- Carries the upper layer of electronics in a robot's cabinet, above a layer of drives.
- Stands on four pillars, 19 mm across, with M6 threads in their tops. From the middle, they stand at ±112 mm lengthways and ±186 mm crossways.
- Carries two computers (190 × 160 mm, 2.4 kg each, fixing holes 202 mm apart), an inverter (100 × 110 mm, 0.7 kg, 112 mm), a radio (80 × 120 mm, 92 mm), a fuse block (80 × 36 mm, 92 mm) and a bus bar (72 × 22 mm, 84 mm). Each has two M4 holes, in line with its first dimension.
- About 6 kg in all. The robot drives over sills.
- Every box must come off from above, with no access below.
- A bundle of cables passes between the two layers near the middle.
- Room: 560 × 500 mm. Dry indoor air. One a year.

Six boxes and a cable passage have to fit between two rows of pillars. A flat plate of 400 × 400 mm does it, laser-cut from 5052 sheet; nothing needs a bend.

Thickness comes from sag. With all 59 N in the middle of the 372 mm span, 3.04 mm sheet sags by about 1 mm. Half that thickness would sag eight times as far.

The computers stand side by side at the rear, the smaller boxes in a column at the front. Between them runs a slot of 140 × 30 mm for the cables, 44 mm ahead of the middle. There it stays clear of every box. On bare laser-cut edges the cables would chafe over sills until one shorts to the plate. So both edges of the slot are rounded to 0.5 mm, and the cables' designer is asked for a braided sleeve round them, tied on at both ends, that reaches 30 mm past the plate above and below.

Twelve holes of 5.4 mm take self-clinching M4 nuts, pressed in from below. So each box unscrews from above and no nut can drop into the drives. Four 6.6 mm holes meet the pillars. The corners are rounded to 20 mm.

The part in OpenSCAD (millimetres):

```openscad
// Shelf. x and y count from its middle, with the front at -x; z counts from the ground, so its underside lies at 520.

$fn = 96;
eps = 0.01;

CLEAR_6 = 6.6;
CLINCH_4 = 5.4;  // hole for a self-clinching nut
THICK_SHEET = 3.04;
SHELF = [400, 400];
SHELF_R = 20;
SHELF_Z = 520;
PILLARS = [112, 186];
SHELF_SLOT = [-44, 140, 30];  // x, length, width
SLOT_EDGE = 0.5;  // radius of the slot's edges, above and below, for the cables
INVERTER_AT = [-120, 110];
RADIO_AT = [-120, -90];
COMPUTERS_AT = [[80, -92], [80, 92]];
INVERTER = [100, 110, 60];
RADIO = [80, 120, 30];
COMPUTER = [190, 160, 75];
FUSES = [80, 36, 30];
LOGIC_FUSES_AT = [-125, -6];
BAR = [72, 22, 24];  // negative bar
BAR_AT = [-125, 33];
BOTH = [-1, 1];

// The two screws in the lugs of a bought box.
function box_screws(size, at) =
    [for (side = BOTH) [at[0] + side * (size[0] / 2 + 6), at[1]]];

ON_SHELF = [
    for (at = COMPUTERS_AT) [COMPUTER, at],
    [INVERTER, INVERTER_AT],
    [RADIO, RADIO_AT],
    [FUSES, LOGIC_FUSES_AT],
    [BAR, BAR_AT]
];
SHELF_SCREWS = [for (item = ON_SHELF) for (point = box_screws(item[0], item[1])) point];

// Four places about the origin.
function corners(x, y) = [for (i = BOTH) for (j = BOTH) [i * x, j * y]];

// Cuts a hole through the sheet at each place.
module holes(places, d) {
    for (p = places)
        translate([p[0], p[1], -eps])
            cylinder(d = d, h = THICK_SHEET + 2 * eps);
}

// Half the slot's cross-section, flaring out at both faces of the sheet.
module slot_half_section() {
    t = THICK_SHEET;
    e = SLOT_EDGE;
    x = SHELF_SLOT[2] / 2 + e;
    polygon([
        [0, -eps],
        [x, -eps],
        for (a = [0:7.5:90]) [x - e * sin(a), e - e * cos(a)],
        for (a = [0:7.5:90]) [x - e * cos(a), t - e + e * sin(a)],
        [x, t + eps],
        [0, t + eps]
    ]);
}

module slot() {
    straight = SHELF_SLOT[1] - SHELF_SLOT[2];
    for (j = BOTH)
        translate([0, j * straight / 2, 0])
            rotate_extrude()
                slot_half_section();
    rotate([90, 0, 0])
        linear_extrude(height = straight, center = true) {
            slot_half_section();
            mirror([1, 0]) slot_half_section();
        }
}

module shelf() {
    translate([0, 0, SHELF_Z])
        difference() {
            linear_extrude(height = THICK_SHEET)
                offset(r = SHELF_R) offset(delta = -SHELF_R)
                    square(SHELF, center = true);
            translate([SHELF_SLOT[0], 0, 0]) slot();
            holes(corners(PILLARS[0], PILLARS[1]), CLEAR_6);
            holes(SHELF_SCREWS, CLINCH_4);
        }
}

shelf();
```
